Design the lower half of a desktop audio mixer's case: floor, end walls and fixings for the cover. 4,000 a year, used indoors.

Datum: x from centreline, y from cover's front edge, z from floor underside.

- Cover inside: 97 wide, 205 long, 36.6 high. M3 side screws: y 17.5/187.5, z 18.
- Standoff shanks, 4.2 mm: (±30, 59), (0, 53.5), (-26, 172.5), (10, 172.5), (28, 184).
- Front sockets seat at y 1.7: 11 mm threads at x ±23, z 15.3; M3 screws at x ±41.5, z 19.
- Rear sockets seat at y 203.3: 8.3 mm barrels at x -36/-22/-7/7, z 12.6/26.6; 2.9 mm screws at x -29/0, z 19.6; 8 mm bush at x 21.5, z 12.1; 6 mm stud at x 36, z 22.5; slider 5.5 x 4, moving ±2 along x, at x 36, z 9.1.

Any socket may see 40 N along y.

The base must hold sockets at both ends, stand firm under a 40 N pull and slip inside the cover. I punch it from 1.2 mm DC01 steel, fold it and powder coat it, which needs no dedicated tool.

The end walls are 96 mm wide and 36.1 mm high, so they clear the cover by 0.5 mm at the sides and top. The side flanges stand 0.3 mm inside the cover, leaving room for paint and folding scatter. Reliefs 5 mm wide free their ends from the end walls.

Sheet of 1.2 mm is thin for an M3 thread. Collars drawn inward make the threaded length 2.4 mm, nearly five turns.

The rear wall is weakest just below the bush's axis, where about 37 mm of width remains. A 40 N pull on the upper barrels, 15 mm higher, gives 40 x 15 / (37.4 x 1.2² / 6) = 67 MPa. That is about half the steel's yield, if the width shares the load.

The part in OpenSCAD (millimetres):

```openscad
// Base.

$fn = 96;

COVER_T = 1.5;
COVER_R = 2.5;
PILLAR_H = 25;
BOARD_T = 1.6;
POST_H = 10;
WIDTH = 100;
LENGTH = 205;
HEIGHT = PILLAR_H + BOARD_T + POST_H + COVER_T;
UNDER_TOP = HEIGHT - COVER_T;
INSIDE = WIDTH / 2 - COVER_T;
BASE_T = 1.2;
BASE_R = 1.2;
// the end walls stand clear of the cover and behind its edge
SEAM = 0.5;
WALL_SET = 0.5;
WALL_W = 2 * (INSIDE - SEAM);
WALL_H = UNDER_TOP - SEAM;
WALL_CORNER = COVER_R - SEAM;
REAR_IN = LENGTH - WALL_SET - BASE_T;
// side flanges of the base
FLANGE_H = 24;
FLANGE_Y = 10;
RELIEF_W = 5;
RELIEF_X = 44.5;
// they leave room for the coats and the folds' scatter, and have tapped collars
FLANGE_X = INSIDE - 0.3;
COLLAR_H = 1.2;
CLINCH_D = 4.2; // self-clinching M3 standoffs in the floor
CLINCH_L = 4;
M3 = 3;
M3_CLEAR = 3.4;
SIDE_SCREW_YS = [17.5, LENGTH - 17.5];
SIDE_SCREW_Z = 18;
FRONT_SCREW_XS = [-41.5, 41.5];
FRONT_SCREW_Z = 19;
REAR_SCREWS = [[-26, 172.5], [10, 172.5], [28, 184]]; // the three standoffs nearest the rear wall
COLUMN_X = 30;
MASTER_Y = 53.5;
PILLARS = [[-COLUMN_X, 59], [0, MASTER_Y], [COLUMN_X, 59]]; // they take a push on the knobs to the floor
SWITCH_W = 7;
JACK_XS = [-23, 23];
JACK_Z = 15.3;
JACK_HOLE = 11.5;
RCA_XS = [-29, 0];
RCA_PITCH = 14;
RCA_HOLE = 10;
DC_X = 21.5;
DC_AXIS = 6.5;
DC_HOLE = 8.5;
POWER_X = 36;
POWER_SLOT = [11, 5];
ANTENNA_X = POWER_X;
ANTENNA_Z = 22.5;
STUD_HOLE = 6.4;
REAR_TOP = CLINCH_L + BOARD_T;
RCA_Z = REAR_TOP + RCA_PITCH;
POWER_Z = REAR_TOP + SWITCH_W / 2;
FRONT_SCREWS = [for (x = FRONT_SCREW_XS) [x, FRONT_SCREW_Z]];
RCA_AXES = [
    for (x = RCA_XS, dx = [-RCA_PITCH / 2, RCA_PITCH / 2], dz = [-RCA_PITCH / 2, RCA_PITCH / 2])
        [x + dx, RCA_Z + dz]
];

// [x, z, diameter] in the front wall, and in the rear wall
FRONT_HOLES = concat(
    [for (x = JACK_XS) [x, JACK_Z, JACK_HOLE]],
    [for (p = FRONT_SCREWS) [p[0], p[1], M3_CLEAR]]
);
REAR_HOLES = concat(
    [for (p = RCA_AXES) [p[0], p[1], RCA_HOLE]],
    [for (x = RCA_XS) [x, RCA_Z, M3_CLEAR]],
    [[DC_X, REAR_TOP + DC_AXIS, DC_HOLE], [ANTENNA_X, ANTENNA_Z, STUD_HOLE]]
);

eps = 0.01;

// Points of a quarter circle, counterclockwise from the angle start.
function quarter(center, radius, start) =
    let (steps = $fn / 4)
    [for (i = [0:steps]) center + radius * [cos(start + 90 * i / steps), sin(start + 90 * i / steps)]];

// A rectangle standing on y = 0, with its two lower corners rounded.
module trough(width, height, radius) {
    half = width / 2;
    polygon(concat(
        [[-half, height]],
        quarter([radius - half, radius], radius, 180),
        quarter([half - radius, radius], radius, 270),
        [[half, height]]
    ));
}

// The section of a sheet folded to a U, standing on y = 0.
module channel(width, height, thickness, radius) {
    difference() {
        trough(width, height, radius + thickness);
        translate([0, thickness]) trough(width - 2 * thickness, height, radius);
    }
}

module floor_and_end_walls() {
    difference() {
        intersection() {
            translate([0, LENGTH / 2, 0])
                rotate([90, 0, 90])
                    linear_extrude(height = WALL_W + 2 * eps, center = true)
                        channel(LENGTH - 2 * WALL_SET, WALL_H + eps, BASE_T, BASE_R);
            // outline of the walls, with rounded upper corners
            translate([0, LENGTH, WALL_H])
                rotate([90, 0, 0])
                    linear_extrude(height = LENGTH)
                        mirror([0, 1]) trough(WALL_W, WALL_H + eps, WALL_CORNER);
        }
        // reliefs
        for (side = [-1, 1])
            translate([side * (RELIEF_X + WIDTH / 2), LENGTH / 2, BASE_T / 2])
                cube([WIDTH, LENGTH - 2 * (FLANGE_Y - RELIEF_W), BASE_T + 2 * eps], center = true);
    }
}

module side_flanges() {
    translate([0, LENGTH - FLANGE_Y, 0])
        rotate([90, 0, 0])
            linear_extrude(height = LENGTH - 2 * FLANGE_Y)
                channel(2 * FLANGE_X, FLANGE_H, BASE_T, BASE_R);
}

// Cylinders on the side screws' axes, between two depths under the flanges' outer faces.
module side_screws(d, from, to) {
    for (side = [-1, 1], y = SIDE_SCREW_YS)
        translate([side * (FLANGE_X - from), y, SIDE_SCREW_Z])
            rotate([0, -side * 90, 0])
                cylinder(d = d, h = to - from);
}

module wall_drills(y, holes) {
    for (hole = holes)
        translate([hole[0], y - eps, hole[1]])
            rotate([-90, 0, 0])
                cylinder(d = hole[2], h = BASE_T + 2 * eps);
}

module base() {
    difference() {
        union() {
            floor_and_end_walls();
            side_flanges();
            // tapped collars
            side_screws(M3 + BASE_T, BASE_T / 2, BASE_T + COLLAR_H);
        }
        side_screws(M3, -eps, BASE_T + COLLAR_H + eps);

        // standoff holes in the floor
        for (p = concat(PILLARS, REAR_SCREWS))
            translate([p[0], p[1], -eps])
                cylinder(d = CLINCH_D, h = BASE_T + 2 * eps);

        // openings in the end walls
        translate([POWER_X, REAR_IN + BASE_T / 2, POWER_Z])
            cube([POWER_SLOT[0], 2 * BASE_T, POWER_SLOT[1]], center = true);
        wall_drills(WALL_SET, FRONT_HOLES);
        wall_drills(REAR_IN, REAR_HOLES);
    }
}

base();
```
